- Job: one of two pockets in the foot of a robot pedestal, through which a truck lifts the whole machine; in use it also carries the pedestal.
- Forks: 150 wide, 50 thick, 520 mm between centres, entering from either end.
- Datum: the pedestal's centreline and the frame's front end.
- Inner side: 131 mm from the centreline, against two cross plates.
- Below: two floor bars 84 mm wide, centred 42 and 708 mm from the front.
- Above: a deck plate reaching 175 mm from the centreline. Pedestal walls stand on it, 152 to 162 mm out.
- Room: up to 423 mm from the centreline, where the washers of the floor anchors begin (one anchor on each floor bar, 438 mm out); frame length 750 mm.
- Load: half of 532 kg when lifted, 2.6 kN.
- Indoors. All these neighbours are steel and, but for the anchors, joined to it for good. 600 a year.

A pocket for a fork is a rectangular tube, so I saw it from stock instead of welding one from plate. S235 welds readily to the bars and deck.

Section 254 × 101.6 × 4.76 mm leaves an opening of about 244 × 92 mm. That gives a 150 × 50 fork 47 mm at each side and 42 mm in height for a driver's aim. With the inner side at 131 mm, the tube's centre lies 258 mm out, so the pair matches forks at 520.

The fork lifts against the top wall. Taken as a strip 750 mm long and 244 wide with all 2.6 kN along its middle, the wall sees 2,600 × 244 / 4 / (750 × 4.76² / 6) = 56 MPa, well below S235's yield.

The length is 750 mm, so both floor bars end flush with it. Both sawn ends get a 0.4 mm chamfer inside and out, so that they don't cut hands.

The part in CadQuery (millimetres):

```python
"""Fork tube, drawn about the middle of its section: x across the frame, y up, z from the frame's rear end to its front. In the pedestal its middle lies 258 from the centreline."""

import cadquery as cq

EDGE_BREAK = 0.4  # on the cut edges of plates and tubes that are too large to tumble
PLATE_5 = 4.76

FORK_TUBE = (254, 101.6, PLATE_5, 10)
FRAME_FRONT, FRAME_BACK = -215, 535
FORK_TUBE_LENGTH = FRAME_BACK - FRAME_FRONT


def rounded_bar(width, height, corner):
    return (
        cq.Workplane("XY")
        .rect(width, height)
        .extrude(FORK_TUBE_LENGTH)
        .edges("|Z")
        .fillet(corner)
    )


def make_fork_tube():
    """A tube along z. The cut edges of both ends are chamfered."""
    width, height, wall, corner = FORK_TUBE
    return (
        rounded_bar(width, height, corner)
        .cut(rounded_bar(width - 2 * wall, height - 2 * wall, corner - wall))
        .faces("<Z or >Z")
        .edges()
        .chamfer(EDGE_BREAK)
    )


result = make_fork_tube()
```
